- Runner under one side of a 2 kg camera quadcopter, which lands on grass or hard ground, sometimes with a little forward speed.
- Datum: midway between the two legs, on the axis of their eyes, 7 mm above the ground.
- The eyes are 8.2 mm in bore and 8 mm long, at 71 mm ahead and 71 mm behind. The runner is pushed in from the front.
- A 2 mm spring pin crosses each eye horizontally through its middle.
- Rubber caps with a 7.6 mm bore close both ends.
- A flat landing brings 63 N up at each leg.
- It should reach about 200 mm fore and aft, so that the aircraft doesn't tip.
- 2,000 a year.

An 8 mm aluminium tube fits the eyes and the caps, and bends cold. With a 0.7 mm wall it stays light.

It runs straight from 195 mm behind the datum to 168 mm ahead, so it slides through both eyes. Then it turns up by 35° and goes on for 28 mm, which lifts the nose 22 mm and keeps it from digging into grass. The bend radius is 32 mm, four diameters. That stretches the tube's outside by 4 / 32 = 12.5%, and 6061-T6 can crack at 10 to 12%, so the tube is bent in the softer T4 temper and then aged to T6.

The 2 mm pin holes are drilled across at both eyes. They lie at mid-height, where vertical bending stresses the tube least.

On hard ground the legs' eyes take a flat landing, since the tube's underside lies 3 mm up. The long ends are the weak spots. 63 N on the tail's tip alone gives 63 × 120 / 27 = 280 MPa, about the yield point of the tube's 6061-T6, so a hard tail-first landing will bend it. The nose reaches farther from its eye: 63 N on its tip gives 63 × 134 / 27 = 313 MPa. On flat ground the tip stays clear until the aircraft pitches down by 35°, but a hard knock on a stone or a bank will bend it too.

The model, in FreeCAD:

```python
"""Skid."""

import math

import FreeCAD as App
import Part
from FreeCAD import Vector

LEG_Y = 71
SKID_D = 8
SKID_WALL = 0.7
PIN_D = 2
SKID_TAIL, SKID_KNEE, SKID_BEND, SKID_BEND_R, SKID_NOSE = 195, -168, 35, 32, 28


def disc(radius):
    circle = Part.makeCircle(radius, Vector(0, SKID_TAIL, 0), Vector(0, -1, 0))
    return Part.Face(Part.Wire(circle))


ring = disc(SKID_D / 2).cut(disc(SKID_D / 2 - SKID_WALL)).Faces[0]

run = Vector(0, SKID_KNEE - SKID_TAIL, 0)
straight = ring.extrude(run)

# The knee bends the nose upwards
bend_centre = Vector(0, SKID_KNEE, SKID_BEND_R)
bend_axis = Vector(-1, 0, 0)
knee_ring = ring.translated(run)
knee = knee_ring.revolve(bend_centre, bend_axis, SKID_BEND)

bend = math.radians(SKID_BEND)
nose_ring = knee_ring.rotated(bend_centre, bend_axis, SKID_BEND)
nose = nose_ring.extrude(Vector(0, -math.cos(bend), math.sin(bend)) * SKID_NOSE)

skid = straight.fuse([knee, nose]).removeSplitter()

pins = [
    Part.makeCylinder(PIN_D / 2, 2 * SKID_D, Vector(-SKID_D, y, 0), Vector(1, 0, 0))
    for y in (LEG_Y, -LEG_Y)
]
skid = skid.cut(pins)

result = skid
Part.show(result)
```
